Printed forks join the ends of an electric cylinder to its joints, and they must sit on it without play. Each fork straddles a metal lug or rod with a 6.4 mm cross hole and is held by one M6 bolt. The outer face of each plastic ear lies 3.5 mm from the metal, and each ear has a 9.5 mm hole for your part.

Before the nut is tightened, your part must draw the fork along the leg onto its seat and hold it there. Bolt, hole and print together stray by −0.4 to +0.6 mm. The fork's hole is set 0.8 mm to the side of the leg's axis for this.

The nut then gets 2 N m, and the plastic must not carry that clamping force. The leg pushes and pulls with 260 N. A flat spanner has to reach your part lying along the leg. Two per fork: 480 a year.

A bush with an off-centre bore does the drawing: turn it, and the ear moves against the bolt. A throw of 0.8 mm takes up 0.8 mm each way along the leg, more than the 0.6 mm of stray.

The shank is 9.4 mm across and 3.5 mm long, so it fills the ear and lands on the metal. At 2 N m the bolt pulls about 1,700 N, which goes through the shank at some 40 MPa and past the plastic. On a round rod the shank's end touches only along short lines, so how far it dents the rod is to be tested.

The 6.1 mm bore leaves only 0.85 mm of wall on its thin side, so I use stainless 303. It is turned from bar of the flange's size, 12 mm. The flange is 1.6 mm thick and also serves as the bolt's washer.

Two milled flats, 11 mm apart, stand square to the throw. With the throw across the leg, the spanner lies along it. A jig locates on the flats to drill the offset bore, so bore and flats always agree.

The part in CadQuery (millimetres):

```python
"""Eccentric bush."""

import cadquery as cq

WASHER_D = 12
WASHER_T = 1.6
FORK_EAR = 3.5
BUSH_D = 9.4
BUSH_BORE = 6.1
BUSH_THROW = 0.8
BUSH_EDGE = 0.3
BUSH_FLATS = 11  # square to the throw, so that the spanner lies along the leg


def bush_profile():
    """From the end that bears on the lug or rod to the flange's outer face."""
    r = BUSH_D / 2
    return [(r - BUSH_EDGE, -FORK_EAR), (r, BUSH_EDGE - FORK_EAR), (r, 0), (WASHER_D / 2, 0), (WASHER_D / 2, WASHER_T)]


bush = (
    cq.Workplane("XZ")
    .polyline([(0, -FORK_EAR), *bush_profile(), (0, WASHER_T)])
    .close()
    .revolve(360, (0, 0, 0), (0, 1, 0))
    .intersect(cq.Workplane("XY").box(BUSH_FLATS, 2 * WASHER_D, 2 * WASHER_D))
    .faces(">Z")
    .workplane(origin=(-BUSH_THROW, 0, 0))
    .hole(BUSH_BORE)
)

result = bush
```
